- The turning half of an elbow in a folding frame; fingers grip and push here, with up to 17 N.
- Datum: the running face, which slides on a second ring of 11.6 mm outside diameter.
- Turns on a tubular pin: 8.47 mm journal, then a 90 degree cone starting 1.65 mm up and ending at 8.98 mm diameter, 1.9 mm up. The pin's top is at 2.0 mm. End play 0.01 to 0.11 mm; the cone's height varies by 0.02 mm either way.
- A 2.5 mm brass wire comes down at 72 degrees and is silver-soldered to the rim. The pivot axis must end up 52 mm from the wire's other pivot, and parallel to it.
- 1,000 a year.

The ring is 2 mm thick, so that the pin's head lies flush under the fingers, and 11.6 mm outside to match its partner. It is turned from C360 bar.

Soldering pulls a thin ring about. The bore is therefore left 0.6 mm small and reamed to 8.5 mm in a jig after the wire is on; that is what sets the 52 mm and the parallel axis. On the 8.47 mm journal it has 0.03 mm of play.

A 90 degree countersink opens the bore to 9.3 mm at the top. Its cone then sits 0.06 mm below the pin's. Held to 0.03 mm from the running face, with the pin's 0.02 mm added, end play stays between 0.01 and 0.11 mm. This holds only if the countersink is true to the reamed bore, so it is cut after reaming, in the same jig setting and with the running face seated. The cutter is at most 9.5 mm across, to clear the wire. Turned beforehand, the cone would be off the bore by as much as soldering had moved the ring, and 0.08 mm of that jams the elbow at nominal sizes.

The top outer edge is rounded 1 mm for the fingers; the lower one is only broken, 0.15 mm, to keep the running face wide.

CAD program (OpenSCAD, mm):

```openscad
// Elbow eye.

$fn = 96;

EYE_D = 11.6;
EYE_T = 2;
EYE_ROUND = 1;
EYE_BORE = 8.5;
FLARE = 0.4;
BREAK = 0.15;  // on turned edges
bore = EYE_BORE;

module eye_profile() {
    polygon(concat(
        [
            [bore / 2, 0],
            [EYE_D / 2 - BREAK, 0],
            [EYE_D / 2, BREAK]
        ],
        [
            for (i = [0 : $fn / 4])
                let (a = i * 360 / $fn)
                [
                    EYE_D / 2 - EYE_ROUND + EYE_ROUND * cos(a),
                    EYE_T - EYE_ROUND + EYE_ROUND * sin(a)
                ]
        ],
        [
            [bore / 2 + FLARE, EYE_T],
            [bore / 2, EYE_T - FLARE]
        ]
    ));
}

rotate_extrude()
    eye_profile();
```
